A crossed roller bearing, 70 × 100 × 13 mm, carries the tool flange of a welding robot. Its outer ring is split, has an inside diameter of 84.3 mm, and stands 0.3 mm proud of the aluminium housing that it sits in. Design what holds it there against a tipping moment of 108 N m. The housing's face offers twelve M3 threads on a 108 mm circle. Behind it is a greased recess, 117 mm across and 6.7 mm deep from the bearing's face, in which a 78 mm gear turns with the bearing's inner ring. An 18 mm pinion drives the gear. Its axis is 46 mm from the bearing's, midway between two of the threads, and its end is 3.7 mm from the bearing's face. 1,500 robots are built a year.

What must be held is a split ring, so pressure has to be even all round. A flat steel ring under twelve screws gives that, and a laser cuts it from 3 mm S355 sheet with no other shaping. It needs no paint, since it lies in grease.

The bore is 90 mm. The ring covers a band 5 mm wide of the bearing's outer ring and stays 2.9 mm clear of the inner one, which turns. The outside is 116 mm, which leaves metal beyond the screws and still enters the 117 mm recess.

Because the bearing stands 0.3 mm proud, the screws' force at first goes through the bearing alone. But they pull 4 mm outside its edge, so the ring dishes, and its rim meets the housing at 2π × (0.3 / 8) × 210,000 × 3³ × ln(58 / 45) / (12 × 4) = 7,060 N, or 590 N a screw. The housing takes about half of any further force: of the 2,000 N or so usual for an M3 screw, some 1,300 N reach the bearing. Tipping adds at most 4 × 108 / (12 × 0.108) = 333 N to one screw, so the bearing stays clamped. Ring and 3 mm screw heads together take 6 of the 6.7 mm of depth. The pinion's end clears the flat ring by 0.7 mm, and the dished one by 0.5 mm.

The part in CadQuery (millimetres):

```python
"""Output clamp ring."""

import cadquery as cq

CLEARANCE = {3: 3.4, 4: 4.5, 5: 5.5, 6: 6.6, 8: 9, 10: 11, 12: 13.5, 16: 18}
OUTPUT_CLAMP = (90, 116, 3)
OUTPUT_CLAMP_CIRCLE = 108

result = (
    cq.Workplane("XY")
    .circle(OUTPUT_CLAMP[1] / 2)
    .circle(OUTPUT_CLAMP[0] / 2)
    .extrude(OUTPUT_CLAMP[2])
    .polarArray(OUTPUT_CLAMP_CIRCLE / 2, 15, 360, 12)
    .circle(CLEARANCE[3] / 2)
    .cutThruAll()
)
```
